We need one sheet for two stacks: 120 sheets form a servo motor's 60 mm stator, and 8 form its resolver. At 500 motors that makes 64,000 sheets a year.

From the axis outwards: the rotor is 30 mm across with 50 teeth, one every 7.2°, and runs in a 0.1 mm gap. Eight coils, one every 45° from 0°, make two phases, a quarter tooth pitch apart. Each is wound in place with 40 turns of 0.5 mm wire over 0.25 mm paper. A steel shell bored to 53.92 mm is shrunk onto the front 45.5 mm of the stator; the stator's rear end and the resolver sit in 54 mm bores. Four M3 tie screws pass at 45° on a 48 mm circle, and a 2 mm dowel at radius 24.5, 260°.

Flux alternates at up to 2 kHz, at 40 rev/s. Torque reaches 0.92 N m.

At 64,000 a year a progressive die pays, and it repeats teeth and holes alike on every sheet. The material is 0.5 mm electrical steel, since solid iron would heat badly at 2 kHz. Each bonded stack is then ground to 53.98 mm, which gives the shell 0.06 mm of grip. Its bore is honed to 30.2 mm, the stator's only once the shell is on, because punched edges cannot hold a 0.1 mm gap and the shell squeezes the bore. The program draws these finished sizes, so the die must leave stock for both: 54.1 mm outside and 30.1 mm in the bore.

Eight poles 45° apart lie 6.25 tooth pitches apart, which gives the quarter-pitch shift between phases. Each has five teeth, 0.75 mm wide. A sixth would leave only 1.6 mm between poles for winding.

Poles are 4.4 mm wide. The slots have flat floors 21.8 mm from the axis, and 0.5 mm corner radii. The back iron is 3.4 mm deep at the slots' corners, and 2.8 mm is left at the dowel's hole; half a pole's flux needs 2.2 mm.

The weak spot is at four pole roots, where the 3.3 mm screw holes leave about 1.7 mm beside the slot. Half a pole's flux needs 2.2 mm there too, so this iron runs at 1.3 times the pole's flux density and saturates first. All four poles belong to one phase: measure its torque on wire-cut sheets before the die is made.

CAD program (FreeCAD, mm):

```python
"""Stator lamination."""

import math
import FreeCAD as App
import Part
from FreeCAD import Vector

CLOSE = 0.02  # play of the stack in a 54 mm bore
SCREW_R = 24  # radius of the tie screws' circle
STATOR_D = 54
STACK_D = STATOR_D - CLOSE
SHEET = 0.5
ROTOR_D, AIR_GAP, TEETH = 30, 0.1, 50
TOOTH_PITCH = 360 / TEETH
TOOTH_W, GROOVE_DEPTH, GROOVE_R = 0.75, 0.8, 0.45
POLES, POLE_TEETH, POLE_W = 8, 5, 4.4
SHOE_W, SHOE_BACK, SLOT_FLOOR = 8.2, 16.4, 21.8  # back and floor: from the axis, along a pole
LAMINATION_HOLE = 3.3
DOWEL_HOLE = 2.05
DOWEL_R = 24.5
DOWEL_ANGLE = 260
ORIGIN, AXIS = Vector(0, 0, 0), Vector(0, 0, 1)


def polar(r, angle):
    return Vector(r * math.cos(math.radians(angle)), r * math.sin(math.radians(angle)), 0)


TIES = [polar(SCREW_R, 45 + 90 * k) for k in range(4)]
DOWEL = polar(DOWEL_R, DOWEL_ANGLE)


def octagon(apothem):
    """With a side square to each pole."""
    corner_r = apothem / math.cos(math.pi / POLES)
    corners = [polar(corner_r, (k + 0.5) * 360 / POLES) for k in range(POLES)]
    return Part.Face(Part.makePolygon(corners + corners[:1])).extrude(Vector(0, 0, SHEET))


def slots():
    """The room between the poles, with the bore."""
    room = octagon(SLOT_FLOOR)
    pole = Part.makeBox(SLOT_FLOOR, POLE_W, SHEET, Vector(SHOE_BACK, -POLE_W / 2, 0))
    shoe = Part.makeBox(3, SHOE_W, SHEET, Vector(SHOE_BACK - 3, -SHOE_W / 2, 0))
    for k in range(POLES):
        room = room.cut(pole.rotated(ORIGIN, AXIS, k * 360 / POLES))
        room = room.cut(shoe.rotated(ORIGIN, AXIS, k * 360 / POLES))
    return room


def groove(r):
    """The gap between two teeth whose tips lie at radius r, centred on the origin."""
    width = 2 * math.pi * r / TEETH - TOOTH_W
    gap = Part.makeBox(2 * GROOVE_DEPTH, width, SHEET, Vector(-GROOVE_DEPTH, -width / 2, 0))
    return gap.makeFillet(GROOVE_R, [e for e in gap.Edges if e.BoundBox.ZLength > SHEET / 2])


tips = ROTOR_D / 2 + AIR_GAP
room, gap = slots(), groove(tips)

lamination = Part.makeCylinder(STACK_D / 2, SHEET)
lamination = lamination.cut(room)
lamination = lamination.cut(Part.makeCylinder(tips, SHEET)).removeSplitter()
corners = [
    e
    for e in lamination.Edges
    if e.BoundBox.ZLength > SHEET / 2
    and tips + 0.5 < math.hypot(e.CenterOfMass.x, e.CenterOfMass.y) < STATOR_D / 2 - 1
]
lamination = lamination.makeFillet(SHEET, corners)

cuts = []
for pole in range(POLES):
    for k in range(POLE_TEETH - 1):
        angle = pole * 360 / POLES + (k - (POLE_TEETH - 2) / 2) * TOOTH_PITCH
        cuts.append(gap.translated(Vector(tips, 0, 0)).rotated(ORIGIN, AXIS, angle))
cuts += [Part.makeCylinder(LAMINATION_HOLE / 2, SHEET, tie) for tie in TIES]
cuts.append(Part.makeCylinder(DOWEL_HOLE / 2, SHEET, DOWEL))
lamination = lamination.cut(cuts)

result = lamination
Part.show(result)
```
